A robot's hollow column stands on this plate alone; its walls must not touch the deck below. From the column's axis, the inner faces of the side and rear walls are 158 mm away, that of the front wall 147 mm. The deck is 23 mm thick under the foot. It has clearance holes for M16 bolts, put in from below, at the corners and the middles of the sides of a 240 mm square, and a 170 mm hole in the centre for cables. The robot pulls upward with 15 kN, 745 mm in front of the axis. One per robot makes 60 a year.

The pull tips the foot about its rear edge and loads the front bolts with about 13 kN each. Bolts from below need threads in the foot, so I make it 33 mm thick and tap eight M16 holes right through. A 50 mm bolt leaves 27 mm beyond the deck, or 1.7 diameters of thread.

The plate is S235, flame-cut to fit inside the walls. In the middle of each edge a land 30 mm wide stands 1.5 mm proud. The walls rest against these four lands, and the gap for the weld is set everywhere else without spacers. The foot is welded in so that it stands below the walls, then faced underneath, because welding distorts it and this face sets the column upright. The centre hole matches the deck's 170 mm.

CAD program (build123d, mm):

```python
"""Column foot. Stands proud of the walls, and is faced after welding."""

import math
from build123d import *

def ring(diameter, count, first=0.0):
    """Spots evenly spaced on a pitch circle."""
    return polar(diameter, [first + 360 * k / count for k in range(count)])


def polar(diameter, angles):
    return [(diameter / 2 * math.cos(math.radians(a)), diameter / 2 * math.sin(math.radians(a))) for a in angles]


def corners(x, y):
    return [(x, y), (-x, y), (-x, -y), (x, -y)]


COLUMN_W = 340
COLUMN_T = 12
COLUMN_FRONT_T = 23
COLUMN_IN, WELD_GAP, LAND_W = COLUMN_W - 2 * COLUMN_T - 0.2, 1.5, 30
COLUMN_FOOT_T = 33
COLUMN_BOLTS = [*corners(120, 120), *ring(240, 4)]
FACING = {"+X": Rot(0, 90, 0), "-X": Rot(0, -90, 0), "+Y": Rot(-90, 0, 0), "-Y": Rot(90, 0, 0), "+Z": Rot(0, 0, 0), "-Z": Rot(180, 0, 0)}


def on(side, level, spots=((0, 0),)):
    """Places on the face that looks toward side; a spot gives the other two coordinates in x, y, z order."""
    k = "XYZ".index(side[1])
    return [Pos(*spot[:k], level, *spot[k:]) * FACING[side] for spot in spots]


def point(place, x=0, y=0, z=0):
    return (place * Pos(x, y, z)).position


def way(place, x=0, y=0, z=0):
    return point(place, x, y, z) - point(place)


def up(z):
    return Pos(0, 0, z)


def sketch(points):
    """A face through corners (x, y), or (x, y, r): rounded with r, or chamfered by -r."""
    edges, ends = [], []
    for k, (x, y, *size) in enumerate(points):
        here, r = Vector(x, y), size[0] if size else 0
        a, b = ((Vector(*points[j][:2]) - here).normalized() for j in (k - 1, (k + 1) % len(points)))
        half = math.radians(a.get_angle(b)) / 2
        back = r / math.tan(half) if r > 0 else -r
        ends.append((here + a * back, here + b * back))
        if r > 0:
            edges.append(Edge.make_three_point_arc(ends[-1][0], here + (a + b).normalized() * (r / math.sin(half) - r), ends[-1][1]))
        elif r:
            edges.append(Edge.make_line(*ends[-1]))
    edges += [Edge.make_line(ends[k - 1][1], ends[k][0]) for k in range(len(ends)) if (ends[k - 1][1] - ends[k][0]).length > 1e-6]
    face = Face(Wire(edges))
    return face if face.normal_at().Z > 0 else -face


def prism(points, z0, z1, at=Location(), mode=Mode.ADD, taper=0):
    """An outline extruded from z0 to z1."""
    extrude(at * up(z0) * sketch(points), abs(z1 - z0), dir=way(at, z=math.copysign(1, z1 - z0)), taper=taper, mode=mode)


def turned(*points, at=(Location(),), mode=Mode.ADD):
    """A half section of corners (diameter, z) or (diameter, z, chamfer), revolved about z at each place."""
    body = Solid.revolve(Rot(90, 0, 0) * sketch([(d / 2, z, *(-c for c in edge)) for d, z, *edge in points]), 360, Axis.Z)
    with Locations(*at):
        add(body, mode=mode)


def bored(places, *steps, lead=0.0):
    """A hole of flat-bottomed steps (diameter, depth) into each place, with a lead-in at its mouth."""
    points, depth = [(0, 0)], 0
    for d, deeper in steps:
        points += [(d + 2 * lead, 0), (d, -lead)] if lead and not depth else [(d, -depth)]
        points.append((d, -deeper))
        depth = deeper
    turned(*points, (0, -depth), at=places, mode=Mode.SUBTRACT)


def bulkhead_outline():
    """A land in the middle of each edge holds a wall of the column at its weld gap. The front wall is the thick one."""
    out, edge, half = COLUMN_IN / 2, COLUMN_IN / 2 - WELD_GAP, LAND_W / 2
    side = [(edge, -half - 10), (out, -half), (out, half), (edge, half + 10), (edge, edge)]
    spots = [(point(Rot(0, 0, 90 * k), x, y), 5 if x == y else 0) for k in range(4) for x, y in side]
    return [(spot.X, spot.Y + (COLUMN_FRONT_T - COLUMN_T) * (spot.Y < -edge / 2), r) for spot, r in spots]


with BuildPart() as p:
    prism(bulkhead_outline(), 0, COLUMN_FOOT_T)
    bored(on("+Z", COLUMN_FOOT_T), (170, COLUMN_FOOT_T))
    bored(on("+Z", COLUMN_FOOT_T, COLUMN_BOLTS), (16, COLUMN_FOOT_T))

result = p.part
```
